This is the floor and edge of a tray that stores optical fibre and twelve splices. Sizes are from the plain end, the centre line and the underside.

- Enclosure: M6 or 1/4 inch stud at 132.5, 9.1 mm to the near side; 6 mm pin at 145, on the centre line. Bay 300 mm long.
- The stud's nut presses 800 N through a block onto the floor.
- A clear cover runs from 0 to 267. Its rims, inside radius 3.2 mm about lines 46.7 mm off centre and 3.2 mm up, must hook under the long sides.
- Two splice holders, 25.4 x 26 mm, stand at 132.5, centred 25.5 mm to the far side and 28 mm to the near side.
- Fibre loops press outward and must stay down uncovered, yet be reachable by fingernail beside the holders.
- Four 2 to 3 mm tubes are tied at the other end with 2.5 mm ties; 20 N pull.
- Condensation; 105 g at most; 30,000 a year.

The cover's rims ask for round sides, and the loops ask for a lip above them. One curl does both: the sheet turns up and back through 180 degrees at 3.175 mm outside radius, 100.1 mm wide overall, and ends in a flat lip 8.5 mm in from the outside.

In 1 mm aluminium 5052-H32 the part weighs about 95 g; steel of that thickness would be near 280 g. Clear anodising deals with condensation. At 30,000 a year I stamp it in a progressive die, so every lip has a relief beside it and the inside radius is over twice the thickness.

A 25.5 mm notch in each side lip gives a fingernail access beside the holders; two of 6.5 mm take a pick. A shorter lip holds the loops at the plain end. Sixteen 4 mm holes in staggered rows take the ties, and eight small curled tabs at the corners can be pinched over tubes. Both mounting holes are 6.6 mm.

The part in CadQuery (millimetres):

```python
"""Base."""

import cadquery as cq

LENGTH, WIDTH, HEIGHT = 298.5, 100.1, 6.35
SHEET = 1
CURL = HEIGHT / 2  # outside radius of every turned edge
LIP_LENGTH, LIP_REACH, LIP_CORNER = 260, 8.5, 2.5
NOTCHES = [(50.5, 6.5), (130, 25.5), (209.5, 6.5)]  # middle, length
NOTCH_DEPTH, INSIDE_CORNER = 4.5, 0.6
END_LIPS, END_REACH = (44.5, 19), 8  # lengths at the plain end and the tie end
RELIEF_WIDTH, RELIEF_DEPTH = 1.6, 0.8  # bend reliefs, and how far they pass the root
TAB_WIDTH, TAB_REACH, TAB_CORNER = 5, 6, 2  # pinched over buffer tubes of 2 to 3 mm
STEP_X, STEP_Y = 8, 6.35  # the step between the two tabs of a corner
SIDE_ROOT = WIDTH / 2 - CURL  # where the side lips and inner tabs leave the floor
TAB_ROOT = SIDE_ROOT - STEP_Y  # where the outer tabs leave it
LIP_START = (LENGTH - LIP_LENGTH) / 2
TIE_HOLE, TIE_PITCH, TIE_COUNT = 4, 6.35, 4  # for 2.5 mm cable ties
TIE_FIRST = 14  # from the centre line
TIE_ROWS = [(8, TIE_FIRST), (17.5, TIE_FIRST + TIE_PITCH / 2)]  # from the tie end, first hole
TIES = [(LENGTH - x, side * (y + i * TIE_PITCH)) for x, y in TIE_ROWS for side in (1, -1) for i in range(TIE_COUNT)]
STUD_HOLE = 6.6  # clearance for the enclosure's M6 or 1/4 inch stud
BLOCK_WIDTH = 11
SPLICE_X = 132.5
STUD_ROOM = 0.3
BLOCK_Y = -(STUD_HOLE + BLOCK_WIDTH) / 2 - STUD_ROOM
STUDS = [(145, 0), (SPLICE_X, BLOCK_Y)]


def cutouts(points, length, width):
    """Cutters one sheet thick, with rounded corners, centred on the points."""
    return cq.Workplane("XY").pushPoints(points).rect(length, width).extrude(SHEET).edges("|Z").fillet(INSIDE_CORNER)


def turned_edge(length, reach, corner, notches=()):
    """An edge curled up and back into a flat lip; its root is the X axis and the lip points to -Y."""
    flat = reach - CURL
    curl = (
        cq.Workplane("YZ")
        .moveTo(0, 0)
        .threePointArc((CURL, CURL), (0, HEIGHT))
        .lineTo(0, HEIGHT - SHEET)
        .threePointArc((CURL - SHEET, CURL), (0, SHEET))
        .close()
        .extrude(length / 2, both=True)
    )
    lip = cq.Workplane("XY").moveTo(0, -flat / 2).rect(length, flat).extrude(SHEET)
    for x, size in notches:
        lip = lip.cut(cutouts([(x - LENGTH / 2, -flat)], size, 2 * NOTCH_DEPTH))
    lip = lip.edges("|Z and <Y").fillet(corner)
    return curl.union(lip.translate((0, 0, HEIGHT - SHEET)))


side_lip = turned_edge(LIP_LENGTH, LIP_REACH, LIP_CORNER, NOTCHES)
plain_lip, tie_lip = (turned_edge(size, END_REACH, LIP_CORNER) for size in END_LIPS)
tab = turned_edge(TAB_WIDTH, TAB_REACH, TAB_CORNER)

# floor, with stepped corners and a relief beside every curl
base = (
    cq.Workplane("XY")
    .moveTo(LENGTH / 2, 0)
    .rect(LENGTH, 2 * TAB_ROOT)
    .extrude(SHEET)
    .union(cq.Workplane("XY").moveTo(LENGTH / 2, 0).rect(LENGTH - 2 * STEP_X, 2 * SIDE_ROOT).extrude(SHEET))
)
for x0, x1, y in (TAB_WIDTH, STEP_X, TAB_ROOT), (STEP_X + TAB_WIDTH, LIP_START, SIDE_ROOT):
    middle = (x0 + x1) / 2
    corners = [(x, side * y) for x in (middle, LENGTH - middle) for side in (1, -1)]
    base = base.cut(cutouts(corners, x1 - x0, 2 * RELIEF_DEPTH))
for x, size in zip((0, LENGTH), END_LIPS):
    y = (size + RELIEF_WIDTH) / 2
    base = base.cut(cq.Workplane("XY").moveTo(x, 0).rect(2 * CURL, size).extrude(SHEET))
    base = base.cut(cutouts([(x, y), (x, -y)], 2 * (CURL + RELIEF_DEPTH), RELIEF_WIDTH))

base = base.cut(cq.Workplane("XY").pushPoints(TIES).circle(TIE_HOLE / 2).extrude(SHEET))
base = base.cut(cq.Workplane("XY").pushPoints(STUDS).circle(STUD_HOLE / 2).extrude(SHEET))

side = side_lip.translate((LENGTH / 2, SIDE_ROOT, 0))
for x, y in (STEP_X + TAB_WIDTH / 2, SIDE_ROOT), (TAB_WIDTH / 2, TAB_ROOT):
    side = side.union(tab.translate((x, y, 0))).union(tab.translate((LENGTH - x, y, 0)))
base = base.union(side).union(side.mirror("XZ"))
base = base.union(plain_lip.rotate((0, 0, 0), (0, 0, 1), 90).translate((CURL, 0, 0)))
base = base.union(tie_lip.rotate((0, 0, 0), (0, 0, 1), -90).translate((LENGTH - CURL, 0, 0)))

result = base
```
